We need something to carry heat from a network controller's lid into the flat underside of its heat sink. The lid is 23 × 23 mm and gives off up to 5 W. Two springs press the sink down with 22 N in all, centred on the lid, and the joint may be anything from 0.3 to 0.8 mm thick. The two faces are not perfectly parallel, so the joint has to take up the difference. Allow at most 2.5 K across it. It must hold itself to the sink while the sink is carried to the board, and leave nothing hanging over the lid's edge. Air around it is at 0 to 55 °C. Quantity: 200,000 a year.

A soft sheet suits this better than grease, because it can be stuck to the sink beforehand and still fill an uneven gap. I choose ceramic-filled silicone of 3 W/mK, tacky enough to need no glue.

It is 22 mm square, which leaves 0.5 mm of lid showing on every side for placing error. At 0.5 mm thick the resistance is 0.0005/(3 × 0.000484) = 0.34 K/W, so 5 W costs 1.7 K. A 0.8 mm sheet would cost 2.8 K and miss the limit. The springs put 22/484 = 0.045 MPa on it, so the grade must be soft enough to settle at that pressure.

The outline is cut from sheet with a steel-rule die. Corners of 1 mm radius suit the bent rule, and lift less easily than sharp ones when the liner is peeled off.

The part in CadQuery (millimetres):

```python
"""Thermal pad."""

import cadquery as cq

PAD_W, PAD_T = 22, 0.5
length = PAD_W
width = PAD_W
thickness = PAD_T

result = (
    cq.Workplane("XY")
    .rect(length, width)
    .extrude(thickness)
    .edges("|Z")
    .fillet(1)
)
```
